Two flat plates, 50 mm apart, form the centre frame of a quadcopter, and this piece joins them behind the rear arms so that they work as a box. With x from the aircraft's middle and z from the middle of the gap, M4 screws enter it through the lower plate at x = ±44 and ±88 and through the upper plate at x = 0 and ±88, all in one upright plane, while 3 mm leads pass through it at x = 0, z = 4 and at x = 12, z = -14. It must carry 120 N of vertical shear, one rotor's full lift, and be stiff, as the rotors shake the frame at up to 65 Hz; 60 are needed a year.

The screws already stand where a truss wants its nodes: alternately up and down, 44 mm apart. I join them with four diagonals and close the ends with posts. The leads pass through the open triangle in the middle.

One diagonal carries 120 N / sin 44° = 173 N. At 6 × 8 mm that is 3.6 MPa, so strength is no issue and the threads set the thickness. An 8 mm plate leaves 2 mm of metal on each side of an M4 thread in its edge.

Each screw has a block 8 mm wide and 12 mm high, which holds 8 mm of thread and the drill's run-out. The posts are 4 mm wide.

The web is cut by laser from 6061-T6. Both long edges are then faced to 50 mm, since they set the distance between the plates, and tapped. Inside corners have a 1 mm radius.

CAD program (build123d, mm):

```python
"""Rear web, drawn lying flat: x is the brief's x, y is the brief's z, and the thickness runs from z = 0 to 8."""

from math import radians, tan
from build123d import *

pitches = {2: 0.4, 2.5: 0.45, 3: 0.5, 4: 0.7, 5: 0.8, 6: 1}
plate_gap = 50
plate_in = plate_gap / 2
web_t, web_bar, web_post, web_block, web_tap, web_node, web_corner = 8, 6, 4, (8, 12), 8, 21, 1
rear_web = (176, 4)


def outline(points, grow=0.0, radius=0.0):
    """A face through the points, grown or shrunk, with rounded corners."""
    area = sum(a[0] * b[1] - a[1] * b[0] for a, b in zip(points, [*points[1:], points[0]]))
    with BuildSketch() as face:
        Polygon(*(points if area > 0 else points[::-1]), align=None)
        if grow:
            offset(amount=grow, kind=Kind.INTERSECTION)
        if radius:
            fillet(face.vertices(), radius)
    return face.sketch


def turned(outer, inner=(), axis=Axis.Z):
    """A body of revolution from its outside and its bore, each a list of (radius, place along the axis)."""
    points = [*outer, *reversed(inner or [(0, outer[0][1]), (0, outer[-1][1])])]
    points = [p for k, p in enumerate(points) if p != points[k - 1]]
    with BuildPart() as body:
        with BuildSketch(Plane.XZ if axis == Axis.Z else Plane.XY):
            add(outline(points if axis == Axis.Z else [(along, r) for r, along in points]))
        revolve(axis=axis)
    return body.part


def drilled(d, tap, depth, at, way):
    """A blind tapped hole: the thread at its major diameter, the core hole beyond it and the drill's point."""
    core, end = (d - pitches[d]) / 2, tap + depth
    return Plane(at, z_dir=way).location * turned([(d / 2, 0), (d / 2, tap), (core, tap), (core, end), (0, end + core * tan(radians(31)))], [(0, 0)])


def web_nodes(span, bays):
    """Where a web's diagonals end: (place along it, 1 at the upper plate or -1 at the lower)."""
    return [(span * (k / bays - 0.5), (-1) ** abs(k - bays // 2)) for k in range(bays + 1)]


def web_feet(span, bays):
    """Its screws: one at each node, and one at the other end of each post."""
    nodes = web_nodes(span, bays)
    return nodes + [(x, -level) for x, level in (nodes[0], nodes[-1])]


def web_blank(span, bays, stock=0.0):
    """Two posts, the diagonals between them and a block for each screw; stock lies on the blocks' ends."""
    nodes, (w, h) = [Vector(x, level * web_node) for x, level in web_nodes(span, bays)], web_block
    with BuildPart() as web:
        with BuildSketch():
            for a, b in zip(nodes, nodes[1:]):
                SlotCenterPoint((a + b) / 2, a, web_bar)
            with GridLocations(span, 0, 2, 1):
                Rectangle(web_post, 2 * web_node)
            with Locations(*[(x, level * (plate_in + (stock - h) / 2)) for x, level in web_feet(span, bays)]):
                Rectangle(w, h + stock)
            for amount in (web_corner, -web_corner):  # rounds the inside corners
                offset(amount=amount)
        extrude(amount=web_t)
    return web.part


def shear_web(span, bays):
    with BuildPart() as web:
        add(web_blank(span, bays))
        add([drilled(4, web_tap, 2, (x, level * plate_in, web_t / 2), (0, -level, 0)) for x, level in web_feet(span, bays)], mode=Mode.SUBTRACT)
    return web.part


result = shear_web(*rear_web)
```
